A valve hangs inside a laboratory oven on a stainless tube, 15.875 mm outside, that comes out through a 17.5 mm hole. This part fixes the tube to the outer face of the oven wall. The fitter slides it along to suit the wall, locks it with one hand tool, and can release it again without marking the tube.

The wall has two 6-32 screws, 25.4 mm apart on a line through the hole's centre. Along the tube there is 10.7 mm free in front of the wall, screw heads included, because the drive's own clamp comes next. Around it there is 40 mm of diameter.

A hand may press on the valve with 100 N sideways, and the tube sees up to 1.4 N m of twist, most of which the drive's clamp takes. The wall's outside is warm, well below 100 °C. Yearly need: 1,500.

A grub screw would dent the tube, so this is a split ring that grips all round. It is turned from 6061 and anodised. The bore is 15.9 mm, only 0.025 over the tube, so closing the 1 mm slit a little makes it grip.

A 6-32 × 1/2 inch screw crosses the slit 11.3 mm from the centre, with its head sunk in a 5.9 mm counterbore. That counterbore sets the thickness: 7 mm leaves 0.55 on either side of it, and with the 3.5 mm heads of the wall screws it stays inside the 10.7 mm available.

The two wall holes are 3.8 mm, clear for 6-32, at 12.7 mm radius. With an outside diameter of 34.9 mm they lie midway in the ring, with 2.85 mm of metal both inside and outside. They stand square to the slit, so the pinch screw's counterbore does not reach them.

The model, in CadQuery:

```python
"""Wall ring."""

import cadquery as cq

NO6 = 3.505
NO6_CLEAR = 3.8
NO6_SINK = 5.9
EDGE = 0.3  # lead-in and broken edge
RING_D, RING_EDGE = 34.9, 0.5
WALL_RING_H = 7
RING_HOLES = 25.4
RING_BORE = 15.9
SLIT = 1
PINCH_X = -11.3
PINCH_SEAT = 3.5


def pinch_plane(z):
    """The seat of a pinch screw's head."""
    return cq.Workplane("XZ", origin=(PINCH_X, PINCH_SEAT, z))


ring = (
    cq.Workplane("XY")
    .circle(RING_D / 2)
    .circle(RING_BORE / 2)
    .extrude(WALL_RING_H)
    .edges(cq.selectors.RadiusNthSelector(1))
    .chamfer(RING_EDGE)
    .edges(cq.selectors.RadiusNthSelector(0))
    .chamfer(EDGE)
    .faces(">Z")
    .workplane(origin=(0, 0, 0))
    .pushPoints([(0, RING_HOLES / 2), (0, -RING_HOLES / 2)])
    .hole(NO6_CLEAR)
)

seat = pinch_plane(WALL_RING_H / 2)
ring = (
    ring
    .cut(seat.circle(NO6_SINK / 2).extrude(-RING_D))
    .cut(seat.circle(NO6_CLEAR / 2).extrude(PINCH_SEAT))
    .cut(seat.circle(NO6 / 2).extrude(RING_D))
)

slit = cq.Workplane("XY", origin=(-RING_D, 0, 0)).box(
    RING_D, SLIT, WALL_RING_H, centered=(False, True, False)
)

result = ring.cut(slit)
```
